The rod joins a telescope's hand grip to its tilting head. Swinging it aims the telescope; twisting it screws its tip inward and locks the tilt.

Distances are from the tip, with the lock tight:
- 0 mm: the tip presses on a nylon shoe.
- 3.9 to 9.1 mm: a fixed M6 nut.
- 12.5 mm: the rod leaves the head, through a 6.3 mm hole.
- 91.5 mm: the plastic grip begins. It takes 14 mm of rod and must neither turn nor pull off.

Loads:
- Twist of 1 N m in normal use and 2 N m at worst, which puts up to 1,900 N on the tip.
- 30 N sideways at 134 mm, when someone carries the telescope by its grip.

It is in plain view and gets wet with dew. Yearly need: 100,000.

Bending governs. Carrying puts 30 N × 121.5 mm = 3.6 N m on the rod where it leaves the head, and there it is still threaded. On a 4.8 mm core that is about 340 MPa. Plain soft steel could stay bent, so the rod is bolt steel, 23MnB4, hardened to class 10.9. The tip's 1,900 N loads only the short end between shoe and nut, with about 105 MPa.

It is a straight 6 mm rod, 105.5 mm long, cut from wire. A stepped rod would gain nothing, since the M6 nut already sets the weakest section. The first 14 mm is reduced to about 5.3 mm and the M6 thread is rolled there, which raises its crests back to 6 mm. So 4.9 mm of thread is left beyond the nut for wear of the shoe.

The other end is knurled to hold in the plastic, and has a 0.6 mm chamfer to lead it into the grip. Plating keeps the dew off and gives the bright finish.

The part in FreeCAD (millimetres):

```python
"""Handle rod."""

import FreeCAD as App
import Part
from FreeCAD import Vector

ROD_D = 6
ROD_L = 105.5
CHAMFER = 0.6

rod = Part.makeCylinder(ROD_D / 2, ROD_L - CHAMFER)
tip = Part.makeCone(
    ROD_D / 2, ROD_D / 2 - CHAMFER, CHAMFER, Vector(0, 0, ROD_L - CHAMFER)
)

result = rod.fuse(tip).removeSplitter()
Part.show(result)
```
